- Corner upright of a cabinet on a transport robot, 2,000 a year.
- Datum: the underside of the cabinet's bottom rail.
- Three rails of 40 x 40 mm butt against one side of the post, centred 20, 132 and 284 mm up. Each has an M8 thread, 23 mm deep, in the middle of its end. Screws come from the post's far side.
- The post's top must finish level with the top rail, at 304 mm, under a push-in plastic cap 3 mm thick.
- Load: 202 kg rests on the top rails, up to 100 mm off the middle in any direction, between posts that stand 636 x 496 mm apart. The worst post passes 780 N from the top rail to the bottom rail.
- It stays in view, and hands touch it.

The rails are 40 mm square, so a post of the same 40 x 40 profile gives flush joints. It is 6063-T6, sawn to 301 mm; the cap makes up the 304.

Three 9 mm holes pass straight through, one at each rail's centre. An M8 x 60 screw goes through the 40 mm post and leaves 20 mm in the rail's thread. Drilling in a jig keeps the three heights true, but the screws have 0.5 mm of play each way in their holes, so the top rail is set level with the cap before its screw is tightened. The rails' ends, sawn square and pulled flat against the post, decide whether the cabinet stands square.

The profile has 3.5 mm walls round a cross of 7 mm webs. Above and below each hole a web backs the wall, so it doesn't cave in when the screw is tightened. Stress is no issue: 780 N on about 630 mm² at a hole is 1.2 MPa. What counts is the screws' clamping, which carries the load by friction.

The smooth outside is anodised after drilling, so the holes are protected too.

No cap keeps hands off the foot, and edges left as sawn could cut them. So the foot's edges are broken by 0.3 mm, outside and round the four voids. This is done, and the holes are deburred, before the post is anodised.

CAD program (CadQuery, mm):

```python
"""Post, upright as in the cabinet. z counts from the ground under the robot: the underside of the bottom rail is at z = 348."""

import cadquery as cq

bar, bar_wall, bar_web, bar_corner = 40, 3.5, 7, 2
post_low = 348
post_top = 652
cap_t = 3
edge_break = 0.3  # on the foot's sawn edges, before anodising
long_rail_z = (368, 480, 632)
clear = {3: 3.4, 4: 4.5, 5: 5.5, 6: 6.6, 8: 9, 10: 11}

length = post_top - cap_t - post_low

# The smooth 40 x 40 profile: its outline, and four voids round a cross of webs with a solid core.
near, far, core = bar_web / 2, bar / 2 - bar_wall, bar_web
voids = (
    cq.Workplane("XY", origin=(0, 0, post_low))
    .polyline([(core, near), (far, near), (far, far), (near, far), (near, core)])
    .close()
    .extrude(length)
    .edges("|Z and (>X or >Y)")
    .fillet(1)
    .mirror("YZ", union=True)
    .mirror("XZ", union=True)
)

post = (
    cq.Workplane("XY", origin=(0, 0, post_low))
    .rect(bar, bar)
    .extrude(length)
    .edges("|Z")
    .fillet(bar_corner)
    .cut(voids)
    .faces("<Z")
    .edges()
    .chamfer(edge_break)  # the foot stays open, within reach of hands
)

rail_holes = (
    cq.Workplane("YZ")
    .pushPoints([(0, z) for z in long_rail_z])
    .circle(clear[8] / 2)
    .extrude(bar, both=True)
)

result = post.cut(rail_holes)
```
